The front of a home battery module is a drawn steel pan, open at the back. This part borders that open side and gives the cover its flat sealing face. Positions are from the module's middle (x) and the soles of its feet (z), in mm.

- Pan rim: 540 x 487 outside, z = 3 to 490, corner radius 6, 1.2 thick. The joint must be watertight all round.
- Case opening: x = -215.5 to 247.5, z = 42.5 to 475.5. Keep it clear, except for 5 mm at the bottom.
- A foam gasket up to 16 wide lies on the back, x = -233 to 265, z = 25 to 488. It pushes with an estimated 35 kPa.
- Eight M4 screws from behind: x = -225 and 257, z = 35, 177, 319 and 461. No water may pass them.
- Two M3 hanging pins: x = -228 and 260, z = 435.
- Free depth in the pan above its lower edge: 45.
- Outdoors under eaves, IP65; 10,000 a year.

The frame has to stay flat under the gasket although no screw stands between the two lowest ones, 482 mm apart. I stamp it from 1.5 mm DC01, which welds to the steel pan and is powder coated with it.

The outline is 0.4 mm smaller than the pan all round. It still lies on 0.8 mm of the 1.2 mm rim and leaves a small step for a seam weld.

The lower run is the weak one. It is 39 mm wide, and the gasket lies near its free edge, away from the pan's wall. The foam pushes with 0.035 x 16 = 0.56 N/mm. So a lip 450 mm long is folded forward out of the window's waste, reaching 30 mm from the sealing face. Upright it has about 1.5 x 30³ / 12 = 3,375 mm⁴, against 39 x 1.5³ / 12 = 11 for the flat strip. The upper run is only 14 mm wide and lies close to the pan's wall, so it has no lip.

Holes of 5.4 and 4.2 mm take closed press nuts, which keep the screw holes tight.

The part in CadQuery (millimetres):

```python
"""Cover frame, drawn lying down: X is the brief's x, Y is the brief's z, and Z points to the module's front from the sealing face at 0."""

import cadquery as cq

WIDTH = 540
HEIGHT = 490
SHEET = 1.5  # this frame and the case's walls; also the inside bend radius
RELIEF = 2
SKIN_LOW = 3  # lower edge of all covers
CLINCH_HOLE = {3: 4.2, 4: 5.4, 5: 6.4, 6: 8.7}
RIM_STEP = 0.4  # the cover frame lies on the pan's rim and leaves a step for the weld
SILL_L, SILL_H = 450, 30  # a lip on the cover frame keeps the gasket's lower run tight between the corner screws
CORNER_R = 6
CASE_X, CASE_W = 16, 466  # the case's middle and width; it stands off centre in the module
CASE_LEFT, CASE_RIGHT = CASE_X - CASE_W / 2, CASE_X + CASE_W / 2
INNER_LEFT, INNER_RIGHT = CASE_LEFT + SHEET, CASE_RIGHT - SHEET  # inner faces of the case's side walls
CASE_FLOOR = 41  # clears the handles of a module below
GASKET_W = 16
OPENING_TOP, OPENING_R = HEIGHT - 14.5, 2
LID_SCREWS = [(x, z) for x in (CASE_LEFT - GASKET_W / 2, CASE_RIGHT + GASKET_W / 2) for z in (35, 177, 319, 461)]  # all beside the case
LID_PINS = [(CASE_X + s * (CASE_W / 2 + 11), 435) for s in (-1, 1)]  # the unscrewed cover hangs on them


def span(x0, x1, y0, y1, r):
    """A rounded rectangle of sheet between its edges."""
    return (
        cq.Workplane("XY")
        .moveTo((x0 + x1) / 2, (y0 + y1) / 2)
        .rect(x1 - x0, y1 - y0)
        .extrude(SHEET)
        .edges("|Z")
        .fillet(r)
    )


sill = CASE_FLOOR + SHEET
lip = sill + 2 * RELIEF  # outer face of the upright leg
bend = 2 * SHEET  # outside bend radius

# The way into the case
opening = span(INNER_LEFT, INNER_RIGHT, sill, OPENING_TOP, OPENING_R)

frame = (
    span(RIM_STEP - WIDTH / 2, WIDTH / 2 - RIM_STEP, SKIN_LOW + RIM_STEP, HEIGHT - RIM_STEP, CORNER_R - RIM_STEP)
    .cut(opening)
    .cut(cq.Workplane("XY").pushPoints(LID_SCREWS).circle(CLINCH_HOLE[4] / 2).extrude(SHEET))
    .cut(cq.Workplane("XY").pushPoints(LID_PINS).circle(CLINCH_HOLE[3] / 2).extrude(SHEET))
)

folded = (
    cq.Workplane("YZ", origin=(CASE_X, 0, 0))
    .moveTo(sill, 0)
    .lineTo(lip - bend, 0)
    .tangentArcPoint((bend, bend))
    .lineTo(lip, SILL_H)
    .lineTo(lip - SHEET, SILL_H)
    .lineTo(lip - SHEET, bend)
    .tangentArcPoint((-SHEET, -SHEET))
    .lineTo(sill, SHEET)
    .close()
    .extrude(SILL_L / 2, both=True)
)

result = frame.union(folded)
```
